When a delivery robot's curved door turns away, the gap between the cabin's ceiling deck and the cap above it would show the works, and this part closes it. Measured from the door's axis and the deck's top, the deck is 3 mm sheet of 185 mm radius, and the cap's edge lies at a radius of 122 mm and a height of 44 mm; the opening spans 46 degrees to each side. The door's inner face follows an arc of 37 mm radius about a point at radius 153 and height -11, then rises inward at 18 degrees, and the arm that carries the door sweeps all within a radius of 115 mm above a height of 35 mm. Guests see and touch the part, and 2,000 are needed each year.

The door sweeps over this part, so its shape follows the door's inner face at a constant distance. A gap of 4 mm leaves room for the play of a large moulded door. The foot then comes out at a radius of 184 mm, just inside the deck's edge.

The part spans 50 degrees to each side, 4 more than the opening, so its ends stay hidden. Its inner edge stops at a radius of 120 mm, outside the sweep of the door's arm and just past the cap's edge. Between the two edges a slot 9 to 10 mm high stays open, which the door needs to pass.

A double-curved visible skin at this volume suits injection moulding. It is black ABS with a 2.5 mm wall, and it draws straight upward. Three bosses inside take tapping screws from under the deck, so no fastener breaks the visible skin. The bosses widen toward the skin, which lets the core draw. But where they meet it their walls are 2.4 mm thick, nearly as much as the skin, and about 1.5 mm is the most that keeps sink marks off a visible face. So the skin is thinned from below to 1.8 mm, over each boss's bore and in a ring 1.5 mm wide round its root. That brings the thickest spot from 3.1 mm down to 2.7 mm, no more than a 1.5 mm boss wall would give under the full skin.

The model, in FreeCAD:

```python
"""Brow. The black shoulder behind the door's top, which closes the head when the door is open.

The z axis is the door's axis and the robot's, and the door's middle faces -y.
Heights count from the floor, which puts the deck's top at z = 863.
"""

import math
import FreeCAD as App
import Part
from FreeCAD import Vector

NOTCH_R = 122
DOOR_R = 193
DOOR_HALF = 50
DOOR_SHOULDER_Z, DOOR_SHOULDER_R, DOOR_SLOPE, DOOR_TOP = 852, 40, 18, 908
DOOR_FOOT = 517
DECK_T = 3
TOP_DECK_Z = 860  # underside
TOP_DECK_TOP = TOP_DECK_Z + DECK_T
BROW_INSET, BROW_T, BROW_SCREWS = 7, 2.5, [(-95, -125), (0, -157), (95, -125)]
FAR = 400


def sin(degrees):
    return math.sin(math.radians(degrees))


def cos(degrees):
    return math.cos(math.radians(degrees))


def tan(degrees):
    return math.tan(math.radians(degrees))


def polar(radius, bearing):
    return radius * sin(bearing), -radius * cos(bearing)


def drum(radius, z=(0, 1000)):
    """A cylinder about the robot's axis."""
    return Part.makeCylinder(radius, z[1] - z[0], Vector(0, 0, z[0]))


def spun(*outline):
    """The solid of a half section (radius, height) about z."""
    points = [Vector(r, 0, z) for r, z in outline]
    face = Part.Face(Part.makePolygon(points + points[:1]))
    return face.revolve(Vector(0, 0, 0), Vector(0, 0, 1), 360)


def wedge(half, z=(0, 1000)):
    """All that lies within so many degrees of the door's middle."""
    x, y = polar(FAR, half)
    apex = Vector(0, 0, z[0])
    outline = Part.makePolygon([apex, Vector(-x, y, z[0]), Vector(x, y, z[0]), apex])
    return Part.Face(outline).extrude(Vector(0, 0, z[1] - z[0]))


def door_form(inset, foot=DOOR_FOOT):
    """The drum that the door is a part of."""
    radius, centre = DOOR_SHOULDER_R - inset, Vector(DOOR_R - DOOR_SHOULDER_R, 0, DOOR_SHOULDER_Z)
    sweep = 90 - DOOR_SLOPE
    start, middle, end = (centre + Vector(radius * cos(a), 0, radius * sin(a)) for a in (0, sweep / 2, sweep))
    top = DOOR_TOP - inset
    points = [
        end,
        Vector(end.x - (top - end.z) / tan(DOOR_SLOPE), 0, top),
        Vector(0, 0, top),
        Vector(0, 0, foot),
        Vector(DOOR_R - inset, 0, foot),
        start,
    ]
    shoulder = Part.Arc(start, middle, end).toShape()
    lines = [Part.LineSegment(a, b).toShape() for a, b in zip(points, points[1:])]
    face = Part.Face(Part.Wire([shoulder] + lines))
    return face.revolve(Vector(0, 0, 0), Vector(0, 0, 1), 360)


def brow_field():
    return wedge(DOOR_HALF, (TOP_DECK_TOP, 1000)).cut(drum(NOTCH_R - 2))


brow = door_form(BROW_INSET).cut(door_form(BROW_INSET + BROW_T)).common(brow_field())
for x, y in BROW_SCREWS:
    foot = Vector(x, y, TOP_DECK_TOP)
    # against sink marks, the skin is 1.8 mm thick over the bore and round the boss's root
    recess = spun((0, 0), (5.4, 0), (5, 40), (0, 40)).translated(foot)
    brow = brow.cut(recess.common(door_form(BROW_INSET + 1.8)))
    boss = spun((1.4, 0), (3.5, 0), (3.9, 40), (1.1, 40), (1.4, 11)).translated(foot)
    brow = brow.fuse(boss.common(door_form(BROW_INSET + 1))).removeSplitter()

result = brow
Part.show(result)
```
